- Joins the lid of a wall box to its body; goes in from one end, with the lid already in place.
- Datum: middle of the hinge barrel. The barrel ends 99.8 mm either way and has 16 knuckles in line, bore 3.5 mm.
- Load: 87 N across the pin, shared along the barrel. The lid's swing is 187 degrees, a few times a month.
- The hinge usually stands upright, on a frame that may shake. The pin must not work out at either end.
- Splashes reach the bores, which are bare steel.
- Hand tools only at this stage; the box is already painted and wired.
- Quantity: 1,200 a year.

Shear does not set the diameter: 87 N over 15 knuckle joints is about 6 N on 8 mm² of wire. The bore does. Wire of 3.2 mm slides through 16 knuckles with 0.3 mm of play. It is 304 stainless, because the bores are wet and unpainted and a rusted pin would seize.

The wire is cut to 199.6 mm between its two ends' stops, the length of the barrel. One end has a 4.5 mm head, 0.8 mm thick. The other must pass the bore first and hold afterwards, so its last 3 mm is pinched with a hydraulic hand crimper once the pin is in. Flattened to 1.8 mm it spreads to 4.5 mm, which overlaps the bore by 0.5 mm on each side. No heat comes near the paint, and the pin stays free to turn.

The part in CadQuery (millimetres):

```python
"""Hinge pin."""

import cadquery as cq

HINGE_L = 200
KNUCKLE_PLAY = 0.4
PIN_D, PIN_HEAD_D, PIN_HEAD = 3.2, 4.5, 0.8
PIN_L, PIN_FLAT = HINGE_L - KNUCKLE_PLAY, (1.8, 4.5, 3)  # the pinched tip: thick, wide, long

result = (
    cq.Workplane("XY")
    .circle(PIN_D / 2)
    .extrude(PIN_L / 2, both=True)
    .faces(">Z")
    .workplane()
    .circle(PIN_HEAD_D / 2)
    .extrude(PIN_HEAD)
    .faces("<Z")
    .workplane()
    .rect(PIN_FLAT[0], PIN_FLAT[1])
    .extrude(PIN_FLAT[2])
)
```
